The door of a benchtop water purifier carries a dispensing gun's swivelling holder and a status lamp; 2,000 a year, splashed and wiped with 70% ethanol. From the door's centreline (x), the bench (z) and the cabinet's front face (y, forward), it covers x ±125 and z 11 to 395.5 mm, with screw points for hinge leaves at (−112, 70.5/79.5/340.5/349.5, 7), lifting 15 mm off pins at x −124.5, a magnet at (109, 262, 5), a check strap at (−50, 374.5, 11), the holder's bracket at (±54, 249/279, 11) and a lamp board at (±16, 309/359, 39), its 5 mm lamp reaching y 51.6 at z 334. The holder, 34 mm wide between z 248.5 and 277, swings 42.5° each way about x 0, y 25; its gun hangs 62.5 mm out above a beaker 105 mm across, and takes 20 N downwards 122.5 mm out.

Screw points at four depths, a lamp housing and room for a beaker call for one moulded piece: ABS, with 2.5 mm walls and 1° draft on its outer sides.

At full swing the gun's axis is 71 mm in front of the cabinet. The door's face, at 24 mm, would leave 47 mm, less than the beaker's 52.5 mm radius. So the lower front is hollowed to a curved floor, which leaves 59 mm. Five shallow grooves run down it.

Above, a boss 88 mm wide stands 28 mm proud and houses board and lamp. A slot 32 mm high crosses it for the holder, and a 56 mm window behind lets the holder's rear corners swing through.

Leaning on the gun pulls each lower bracket screw with 20 x 136.5 / 30 / 2 = 46 N. All screws bite into 6.5 mm bosses. Their walls are 2.3 mm thick at the foot, where the usual limit is 60% of the front's 2.5 mm, or 1.5 mm. Cored only down to a plain front wall, they would be likely to leave sink marks on the front: the largest circle that fits into the joint of boss and front would measure (2.5² + 1.15²) / 2.5 = 3.0 mm, against (2.5² + 0.75²) / 2.5 = 2.7 mm at the limit. So a groove about 1.5 mm wide and 0.7 mm deep runs round each foot on the inside of the front wall, and the bosses' cores go 0.7 mm into that wall too. That leaves 1.8 mm of wall on both sides of the joint, and a circle of (1.8² + 1.15²) / 1.8 = 2.5 mm. A rib braces the strap's boss toward the hinge. The hinge notches are long enough for the 15 mm lift.

The model, in CadQuery:

```python
"""Door. x runs from the centreline and z from the bench, as in the brief; y runs to the back, and the cabinet's front face lies at y = 1."""

from math import radians, tan
import cadquery as cq

Y = cq.Vector(0, 1, 0)
SIDES = (-1, 1)
PLASTIC, DRAFT = 2.5, tan(radians(1))  # moulded walls
PILOT, PILOT_DEPTH, SCREW_BOSS = 2.3, 9.5, 6.5  # for tapping screws 2.9
FOOT_GROOVE = (1.5, 0.7)  # width and depth, in the front wall round each boss
WIDTH = 250
HEIGHT = 396
SHEET = 1
DOOR_RIM, DOOR_FACE, DOOR_LOW, DOOR_TOP, DOOR_CORNER, DOOR_EDGE = -2, -23, 11, 395.5, 7, 3
BOSS_FRONT, BOSS_SHOULDER, BOSS_ROOT = -51, (38, -42), 44
RECESS_W, RECESS_TOP, RECESS_CORNER, RECESS_FLOOR, RECESS_R = 213, 232, 15, -9, 560
GROOVE_W, GROOVE_DEPTH, GROOVE_PITCH, GROOVE_Z = 3, 1.2, 35, (22, 224)
SLOT_Z, WINDOW_W = (247.5, 279.5), 56
LAMP_Z, LAMP_DISH, LAMP_HOLE = 334, 13, 5.2
BOARD_Y = -38
BOARD_HOLES = (32, 50)
HINGE_X, KNUCKLE, HINGE_Z, LEAF, LIFT, LEAF_HOLES = -124.5, 7, (65, 335), 20, 15, [(12.5, 5.5), (12.5, 14.5)]
MAGNET_AT, MAGNET_H = (109, 262), 5
BRACKET_Y = -10
BRACKET_Z = 264
BRACKET_HOLES = (108, 30)
STRAP_AT = (-66, 374.5)
STRAP_STAGGER = 16
BOARD_SCREWS = [cq.Vector(s * BOARD_HOLES[0] / 2, BOARD_Y, LAMP_Z + t * BOARD_HOLES[1] / 2) for s in SIDES for t in SIDES]
BRACKET_SCREWS = [cq.Vector(s * BRACKET_HOLES[0] / 2, BRACKET_Y, BRACKET_Z + t * BRACKET_HOLES[1] / 2) for s in SIDES for t in SIDES]
DOOR_LEAF_SCREWS = [cq.Vector(HINGE_X + x, SHEET - KNUCKLE, z + up) for z in HINGE_Z for x, up in LEAF_HOLES]
MAGNET = cq.Vector(MAGNET_AT[0], SHEET - MAGNET_H, MAGNET_AT[1])
STRAP_ON_DOOR = cq.Vector(STRAP_AT[0] + STRAP_STAGGER, BRACKET_Y, STRAP_AT[1])


def recess_floor(inset):
    """The drum that gives the lower recess its hollow floor."""
    return cq.Workplane(origin=(0, RECESS_FLOOR - RECESS_R, 0)).cylinder(2 * HEIGHT, RECESS_R + inset)


def flared_block(centre, width, height, depth, angle):
    """A block from a rectangle facing the front, widening by the angle; a negative depth runs to the back."""
    grow = 2 * abs(depth) * tan(radians(angle))
    return (
        cq.Workplane("XZ", origin=centre)
        .rect(width, height)
        .workplane(offset=depth)
        .rect(width + grow, height + grow)
        .loft()
    )


def door_plan(inset):
    """The outline of the door seen from above."""
    (x, y), past = BOSS_SHOULDER, 8
    back, front = DRAFT * (past - DOOR_RIM), DRAFT * (DOOR_RIM - DOOR_FACE)
    half = [(x, y), (BOSS_ROOT, DOOR_FACE), (WIDTH / 2 - front, DOOR_FACE), (WIDTH / 2 + back, past)]
    outline = (
        cq.Workplane()
        .moveTo(-x, y)
        .threePointArc((0, BOSS_FRONT), (x, y))
        .polyline(half[1:] + [(-u, v) for u, v in half[:0:-1]], includeCurrent=True)
        .close()
    )
    plan = cq.Face.makeFromWires(outline.val())
    for corner, radius in zip(half, (12, 6, DOOR_CORNER)):
        plan = plan.fillet2D(radius, [v for v in plan.Vertices() if abs(abs(v.X) - corner[0]) + abs(v.Y - corner[1]) < 0.01])
    wire = plan.outerWire()
    return wire.offset2D(-inset)[0] if inset else wire


def door_form(inset):
    """The door as a solid, or the room that lies inset within it; both run on past the rim."""
    past = 8
    back = DRAFT * (past - DOOR_RIM)

    depth = 60
    grow = depth * tan(radians(2))
    width, corner = RECESS_W - 2 + 2 * inset, RECESS_CORNER + inset
    mouth = cq.Sketch().rect(width, HEIGHT).vertices().fillet(corner)
    flared = cq.Sketch().rect(width + 2 * grow, HEIGHT + 2 * grow).vertices().fillet(corner + grow)
    recess = (
        cq.Workplane("XZ", origin=(0, 0, RECESS_TOP - 1 + inset - HEIGHT / 2))
        .placeSketch(mouth, flared.moved(cq.Location(cq.Vector(0, 0, depth))))
        .loft()
        .intersect(recess_floor(inset))
    )

    grooves = (
        cq.Workplane(origin=(0, RECESS_FLOOR, GROOVE_Z[0] - inset))
        .pushPoints([(k * GROOVE_PITCH, 0) for k in range(-2, 3)])
        .box(GROOVE_W + 2 * inset, 16, GROOVE_Z[1] - GROOVE_Z[0] + 2 * inset, centered=(True, True, False))
        .intersect(recess_floor(GROOVE_DEPTH + inset))
    )

    profile = (
        cq.Workplane("YZ")
        .polyline([
            (past, DOOR_LOW + inset - back),
            (past, DOOR_TOP - inset + back),
            (-60, DOOR_TOP - inset - 60 * DRAFT),
            (-60, DOOR_LOW + inset + 60 * DRAFT),
        ])
        .close()
        .extrude(WIDTH, both=True)
    )
    form = cq.Workplane(obj=door_plan(inset)).toPending().extrude(HEIGHT + 1).intersect(profile)
    form = form.faces(">Z").edges().filter(lambda e: e.Center().y < 0).fillet(DOOR_EDGE - inset)
    form = form.cut(recess)
    if not inset:
        form = (
            form.edges()
            .filter(lambda e: (box := e.BoundingBox()).ymax < DOOR_FACE + 0.01 and RECESS_TOP / 2 < box.zmax < SLOT_Z[0])
            .fillet(DOOR_EDGE)
        )
    form = form.cut(grooves)

    low, high = SLOT_Z[0] - inset, SLOT_Z[1] + inset
    slot = (  # the slot that the holder swings in
        cq.Workplane("YZ")
        .polyline([
            (DOOR_FACE + inset, low),
            (DOOR_FACE + inset, high),
            (-60, high + 40 * DRAFT),
            (-60, low - 40 * DRAFT),
        ])
        .close()
        .extrude(BOSS_ROOT + 10, both=True)
    )
    return form.cut(slot)


bosses = BOARD_SCREWS + BRACKET_SCREWS + DOOR_LEAF_SCREWS + [MAGNET, STRAP_ON_DOOR]
room = door_form(PLASTIC)
sunk = room.translate(Y * -FOOT_GROOVE[1])
for boss in bosses:  # the grooves keep the front from sinking; they follow the wall, and open to the back
    radius = SCREW_BOSS / 2 + FOOT_GROOVE[0]
    room = room.union(sunk.intersect(cq.Workplane(obj=cq.Solid.makeCone(radius + 0.5, radius, 20, boss, Y * -1))))
for boss in bosses:
    room = room.cut(cq.Workplane(obj=cq.Solid.makeCone(SCREW_BOSS / 2, SCREW_BOSS / 2 + 0.25, 20, boss, Y * -1)))
# a rib takes the strap's pull
room = room.cut(flared_block((STRAP_ON_DOOR - cq.Vector(10, 1, 0)).toTuple(), 20, 1.3, 20, 0.75))

behind_rim = cq.Workplane("XZ", origin=(0, DOOR_RIM, 0)).rect(2 * WIDTH, 3 * HEIGHT).extrude(-20)
door = door_form(0).cut(behind_rim).cut(room)
for z in HINGE_Z:
    door = door.cut(
        flared_block((HINGE_X, SHEET - KNUCKLE - 0.5, z - LIFT / 2 - 1), KNUCKLE + 2, 2 * LEAF + LIFT + 3, -KNUCKLE, 2)
    )
door = door.cut(
    cq.Workplane(origin=(0, DOOR_FACE, sum(SLOT_Z) / 2)).box(WINDOW_W, 3 * PLASTIC, SLOT_Z[1] - SLOT_Z[0] - 0.6)
)

lamp = cq.Vector(0, BOSS_FRONT, LAMP_Z)
door = door.cut(cq.Workplane(obj=cq.Solid.makeCone(LAMP_DISH / 2 + 0.5, LAMP_HOLE / 2, 1.6, lamp, Y)))
door = door.cut(cq.Workplane(obj=cq.Solid.makeCylinder(LAMP_HOLE / 2, 2 * PLASTIC, lamp, Y)))

for boss in bosses:  # cored into the wall, as deep as the grooves
    depth = FOOT_GROOVE[1] + (boss.y - DOOR_FACE - PLASTIC if boss.y > DOOR_FACE else PILOT_DEPTH - 0.5)
    door = door.cut(cq.Workplane(obj=cq.Solid.makeCone(PILOT / 2 + 0.05, PILOT / 2 - 0.1, depth, boss, Y * -1)))

result = door
```
